On the deck of an underwater vehicle a flashing lamp sits dry under a clear dome, and this base closes the dome from below. The dome's flange is 118 mm across, with six M4 screws on a 106 mm circle and a face-sealing O-ring of 88 mm inside diameter. The lamp is held by two M3 screws 40 mm apart. Underneath are a rubber pad and the plastic deck, through which three M5 screws on a 48 mm circle reach 8.4 mm into the base. A zinc anode on an M5 screw hangs at the centre and reaches 8 mm in. The sea presses with 3 MPa from below while the inside stays at air pressure. 6 a year.

The base is a round plate under pressure, sealed at a radius of 44 mm. With 14 mm of thickness it sees 1.24 × 3 × (44/14)² = 37 MPa. Even three times that beside a hole, 110 MPa, stays below the yield of 6061-T6.

No hole may go through, as those from below are wet and the upper side is dry. The M5 threads are 9.7 mm deep, and their drill points end 1 mm under the top face. That and the screws' reach settle the 14 mm.

I turn it from bar, so that the sealing face is flat and finely finished. The O-ring's groove is in the dome, and the base stays plain. At 124 mm across it stands 3 mm outside the dome's flange. The top edge has a 2 mm chamfer. The tapped holes are drilled in a jig, and the base is hard anodised. The centre thread and a seat of 19 mm round it, under the anode, are masked and stay bare, as the zinc protects the base only through bare metal.

The model, in OpenSCAD:

```openscad
// Strobe base.

$fn = 96;

PAD_PCD = 48;
STROBE_D = 124;
STROBE_HIGH = 14;
DOME_PCD = 106;
PITCH = [[3, 0.5], [4, 0.7], [5, 0.8]];

function pitch(d) = lookup(d, PITCH);
function tap_drill(d) = round(10 * (d - pitch(d) + 0.01)) / 10;

// A tapped hole, drilled two and a half pitches past its thread.
module tapped(d, thread) {
    r = tap_drill(d) / 2;
    depth = thread + 2.5 * pitch(d);
    rotate_extrude()
        polygon([
            [0, -2], [d / 2, -2],
            [d / 2, thread], [r, thread],
            [r, depth], [0, depth + 0.6 * r]
        ]);
}

module around(radius, count, start = 0) {
    for (k = [0 : count - 1])
        rotate([0, 0, start + 360 * k / count])
            translate([radius, 0, 0])
                children();
}

module pad_taps() {
    around(PAD_PCD / 2, 3, 60) tapped(5, 9.7);
}

module strobe_bores() {
    pad_taps();
    tapped(5, 9.7);
    translate([0, 0, STROBE_HIGH])
        mirror([0, 0, 1]) {
            around(DOME_PCD / 2, 6) tapped(4, 8.5);
            around(20, 2, 90) tapped(3, 7);
        }
}

difference() {
    rotate_extrude($fn = 360)
        polygon([
            [0, 0],
            [STROBE_D / 2 - 1, 0],
            [STROBE_D / 2, 1],
            [STROBE_D / 2, STROBE_HIGH - 2],
            [STROBE_D / 2 - 2, STROBE_HIGH],
            [0, STROBE_HIGH]
        ]);
    strobe_bores();
}
```
